One laboratory needs the removable half of a clamp that holds an ultrasound probe on a robot. The probe's grip is 26 mm thick and 37 mm wide, and flares to a head 22 x 61 mm. Measured from the robot's flange, it starts at 35 mm and its tip is at 161 mm. The other half seats the probe exactly and meets this one on the probe's middle plane. It holds four M3 nuts, 9.5 mm beyond that plane, 22 mm to each side, at 55 and 97 mm.

At 24 mm an adapter offers a 45° dovetail, 14 mm wide at the neck, 7 mm high and 26 mm long, with a nut for one M3 x 16 screw at 27.5 mm. Two rubber pads, 12 x 2 mm, are at hand. The probe is pressed on with 15 N and must not be crushed, however hard the screws are turned. The outside needs a 21.2 mm MIL-STD-1913 rail.

The probe should be held by rubber, not by screw force. So this half meets the other only at four round lands, 6.5 mm across, one at each screw; elsewhere it stops 0.4 mm short. The cavity is set back by 0.4 mm, and the two pads sit in shallow pockets at 50 and 96 mm, where each is squeezed by 0.4 mm. Tightening the screws further loads the lands and not the probe.

Only one is made, with a cavity that follows the probe and an undercut for the dovetail, so it is sintered from PA12. The outside is an arched shell, 22 mm high and up to 59 mm wide, that ends in a hollow arc short of the probe's face.

The four M3 x 25 screws have their heads sunk 11 mm from the middle plane, and one more draws the half onto the dovetail. The rail is printed on the crown with five cross slots at 10 mm pitch. One flank has two pockets with ribbed lugs, the other a round ridge.

The part in build123d (millimetres):

```python
"""Lower holder half."""

from functools import cache
from build123d import *

CLEAR = {2: 2.4, 3: 3.4, 4: 4.5, 5: 5.5, 6: 6.6, 8: 8.5}
CAP_HEAD = {2: (3.8, 1.5), 3: (5.5, 2.5), 4: (7, 3), 5: (8.5, 4), 6: (10, 5), 8: (13, 6)}  # ISO 4762: across, key
ADAPTER_R = 27
ADAPTER_HIGH = 24
TENON_NECK, TENON_LONG, TENON_HIGH, TENON_KEY = 14, 26, 7, 4
TENON_SCREW_X = 17
HOLDER_SPLIT, HOLDER_LAND = 0.4, 6.5  # each half stops so far short of the middle, but for a land round each screw
PROBE_PADS, PAD, PAD_SQUEEZE, PROBE_PLAY = (50, 96), (12, 2), 0.4, 0.4  # rubber in the lower half presses the probe into the upper
PRINT_PLAY = 0.2
HOLDER_CROWN, HOLDER_EDGE, HOLDER_END = 22, 2.5, 137
HOLDER_NECK = (ADAPTER_HIGH, ADAPTER_R, 13, 23.5)  # z, half the width at the seam, and x and y of the edge where the flank meets the crown
HOLDER_ROWS = ((32, 29.5, 16, 26), (67, 28.5, 16, 26), (102, 28.5, 16, 26.5), (HOLDER_END, 29.5, 15.5, 28))
MOUTH_R, MOUTH_SET_BACK = 100, 4  # the lips end in a hollow arc
HOLDER_SCREWS, HOLDER_SCREW_Y = (55, 97), 22
HOLDER_SCREW = 25
HOLDER_SCREW_SEAT = 11
LUG_POCKET, LUG_POCKET_X, LUG_POCKET_FLOOR = (24, 22, 5), 2, 25.5  # high, long, corner
LUG, LUG_Y, LUG_SET_BACK, LUG_WINDOW, LUG_WINDOWS_APART = (17, 18, 2.5), 29, 3, (3, 8), 7
RIDGE, RIDGE_R, RIDGE_Y, RIDGE_GAP = (42, 116), 5, 26, 1.5  # from, to
PROBE_START, PROBE_NECK, PROBE_TIP = 35, 122, 161
PROBE_GRIP, PROBE_HEAD, PROBE_CURVE = (26, 37), (22, 61), 52
RAIL_WIDE, RAIL_NECK, RAIL_HIGH, RAIL_PITCH, RAIL_SLOT, RAIL_SLOT_DEEP = 21.2, 15.6, 7, 10, 5.2, 3  # accessory rail, MIL-STD-1913
RAIL_X, RAIL_START, RAIL_SLOTS, RAIL_FLANK = HOLDER_CROWN, ADAPTER_HIGH, 5, (1.5, 4.3)
UP = (Align.CENTER, Align.CENTER, Align.MIN)
DOWN = (Align.CENTER, Align.CENTER, Align.MAX)
CUT = Mode.SUBTRACT


def section(*corners, rounds=()):
    """Outline in the XZ plane through corners (x, z) or (x, z, chamfer); rounds lists (x, z, radius)."""
    with BuildSketch(Plane.XZ) as half:
        area = sum(a[0] * b[1] - b[0] * a[1] for a, b in zip(corners, corners[1:] + corners[:1]))
        Polygon(*[c[:2] for c in (corners if area > 0 else corners[::-1])], align=None)
        for r, z, size in [c for c in corners if len(c) == 3]:
            chamfer(half.vertices().sort_by_distance((r, z, 0))[0], size)
        for r, z, size in rounds:
            fillet(half.vertices().sort_by_distance((r, z, 0))[0], size)
    return half.sketch


def counterbore(d):
    """Across and deep, for a cap screw."""
    return CAP_HEAD[d][0] + (0.5 if d > 2 else 0.4), d + 0.2


def across_rail(*flank):
    with BuildSketch() as outline:
        Polygon(*[(x, -y) for x, y in flank], *flank[::-1], align=None)
    return outline.sketch


def rail_outline():
    """Across a rail that stands on x = 0."""
    neck, wide = RAIL_NECK / 2, RAIL_WIDE / 2
    return across_rail((-3, neck), (RAIL_FLANK[0], neck), (RAIL_FLANK[1], wide), (RAIL_HIGH - 2, wide), (RAIL_HIGH, wide - 2))


def rail(slots):
    """Along z from 0."""
    with BuildPart() as bar:
        extrude(rail_outline(), (slots + 1) * RAIL_PITCH)
        with Locations(*[(RAIL_HIGH, 0, (k + 1) * RAIL_PITCH) for k in range(slots)]):
            Box(2 * RAIL_SLOT_DEEP, 2 * RAIL_WIDE, RAIL_SLOT, mode=CUT)
    return bar.part


def tenon(play=0, keyed=True):
    """A dovetail: its flanks pull the halves down on the adapter. The upper half's side is shorter, so that it goes on one way."""
    neck, high = TENON_NECK / 2, TENON_HIGH + 2 * play
    with BuildPart() as dovetail:
        extrude(section((-neck, ADAPTER_HIGH), (neck, ADAPTER_HIGH), (neck + high, ADAPTER_HIGH + high), (-neck - high, ADAPTER_HIGH + high)), TENON_LONG / 2 + play, both=True)
        if keyed:
            with Locations((play, TENON_LONG / 2 - TENON_KEY + play, ADAPTER_HIGH)):
                Box(TENON_LONG, TENON_LONG, TENON_LONG, align=Align.MIN, mode=CUT)
    return dovetail.part


def on_tenon_screw(x):
    return Pos(x, 0, ADAPTER_HIGH + TENON_HIGH / 2) * Rot(0, 90, 0)


def holder_outline(z, half_wide, *edge):
    """One half's section: an arched crown between two slightly full flanks."""
    x, y = edge
    with BuildSketch() as outline:
        with BuildLine():
            left, right = (TangentArc((0, side * half_wide), (x, side * y), tangent=(1, 0)) for side in (1, -1))
            ThreePointArc(left @ 1, (HOLDER_CROWN, 0), right @ 1)
            Line(left @ 0, right @ 0)
        make_face()
        fillet(outline.vertices().group_by(Axis.X)[-1], HOLDER_EDGE)
    return Pos(0, 0, z) * outline.sketch


@cache
def holder_skin():
    """It swells from the adapter's boss, is waisted along the grip and flares to the mouth."""
    with BuildPart() as skin:
        loft([holder_outline(*row) for row in HOLDER_ROWS])
        loft([holder_outline(*row) for row in (HOLDER_NECK, HOLDER_ROWS[0])])
        with Locations((0, 0, HOLDER_END - MOUTH_SET_BACK + MOUTH_R)):
            Cylinder(MOUTH_R, 3 * HOLDER_CROWN, rotation=(0, 90, 0), mode=CUT)
    return skin.part


def probe_body(play=0):
    """Straight grip and the wide head with its curved face."""
    rows = ((PROBE_START - play, *PROBE_GRIP), (PROBE_NECK - 16, *PROBE_GRIP), (PROBE_NECK + 4, PROBE_HEAD[0] + 2, PROBE_HEAD[1] - 10), (PROBE_TIP - 16, PROBE_HEAD[0] - 1, PROBE_HEAD[1] - 8))
    with BuildPart() as body:
        with BuildSketch(Plane.YZ) as head:
            with Locations((0, PROBE_NECK - play)):
                Rectangle(PROBE_HEAD[1] + 2 * play, PROBE_TIP, align=(Align.CENTER, Align.MIN))
            with Locations((0, PROBE_TIP - 0.5 - PROBE_CURVE)):
                Circle(PROBE_CURVE, mode=Mode.INTERSECT)
            fillet(head.vertices(), 3.5)
        extrude(amount=PROBE_HEAD[0] / 2 + play, both=True)
        fillet([e for side in body.faces().filter_by(Axis.X) for e in side.edges()], 2.5)
        for z, thick, wide in rows:
            with BuildSketch(Plane.XY.offset(z)):
                RectangleRounded(thick, wide + 2 * play, 8)
        loft(ruled=True)
    return body.part


def holder_screws(x):
    return [Pos(x, side * HOLDER_SCREW_Y, z) * Rot(0, 90, 0) for side in (-1, 1) for z in HOLDER_SCREWS]


def on_lug_flank(flank, y):
    """A plane so far out on that flank, looking outward, with the holder's x."""
    return Plane((0, flank * y, 0), x_dir=(1, 0, 0), z_dir=(0, flank, 0))


def holder_half(flank, probe_play):
    """Two close round the probe and the adapter's tenon; one flank has two pockets with ribbed lugs, the other a round ridge along the seam."""
    skin, bar, room, (start, end) = holder_skin(), rail(RAIL_SLOTS), probe_body(PRINT_PLAY), RIDGE
    with BuildPart() as half:
        add(skin)
        with Locations((RAIL_X, 0, RAIL_START)):
            add(bar)
        with Locations((0, -flank * RIDGE_Y, start), (0, -flank * RIDGE_Y, (start + end + RIDGE_GAP) / 2)):
            Cylinder(RIDGE_R, (end - start - RIDGE_GAP) / 2, align=UP)
        floor = on_lug_flank(flank, LUG_POCKET_FLOOR)
        with BuildSketch(floor):
            with Locations(*[(-flank * LUG_POCKET_X, -flank * z) for z in HOLDER_SCREWS]):
                RectangleRounded(*LUG_POCKET)
        extrude(amount=LUG_Y, mode=CUT)
        with BuildSketch(floor):
            with Locations(*[(0, -flank * (z - LUG_SET_BACK)) for z in HOLDER_SCREWS]):
                RectangleRounded(*LUG)
                with GridLocations(LUG_WINDOWS_APART, 0, 2, 1):
                    Rectangle(*LUG_WINDOW, mode=CUT)
        extrude(amount=LUG_Y - LUG_POCKET_FLOOR)
        add(tenon(PRINT_PLAY, keyed=flank < 0), mode=CUT)
        split(bisect_by=Plane.YZ.offset(HOLDER_SPLIT))
        with Locations(*holder_screws(0)):
            Cylinder(HOLDER_LAND / 2, HOLDER_SPLIT, align=UP)
        with Locations((probe_play, 0, 0)):
            add(room, mode=CUT)
        with Locations(*holder_screws(0)):
            Cylinder(CLEAR[3] / 2, HOLDER_SCREW - HOLDER_SCREW_SEAT + 1, align=UP, mode=CUT)
        with BuildSketch(Plane.YZ.offset(TENON_SCREW_X)):
            with Locations((0, ADAPTER_HIGH)):
                SlotCenterToCenter(TENON_HIGH, counterbore(3)[0], rotation=90)
        extrude(amount=RAIL_X, mode=CUT)
        with Locations(on_tenon_screw(0)):
            Hole(CLEAR[3] / 2)
    return half.part


PAD_SEATS = [Pos(PROBE_GRIP[0] / 2 + PAD[1] - PAD_SQUEEZE, 0, z) * Rot(0, 90, 0) for z in PROBE_PADS]

shell = holder_half(1, PROBE_PLAY)
with BuildPart() as half:
    add(shell)
    with Locations(*holder_screws(HOLDER_SCREW_SEAT)):
        Cylinder(counterbore(3)[0] / 2, HOLDER_CROWN, align=UP, mode=CUT)
    with Locations(*PAD_SEATS):
        Cylinder(PAD[0] / 2 + 0.5, PAD[1], align=DOWN, mode=CUT)

result = half.part
```
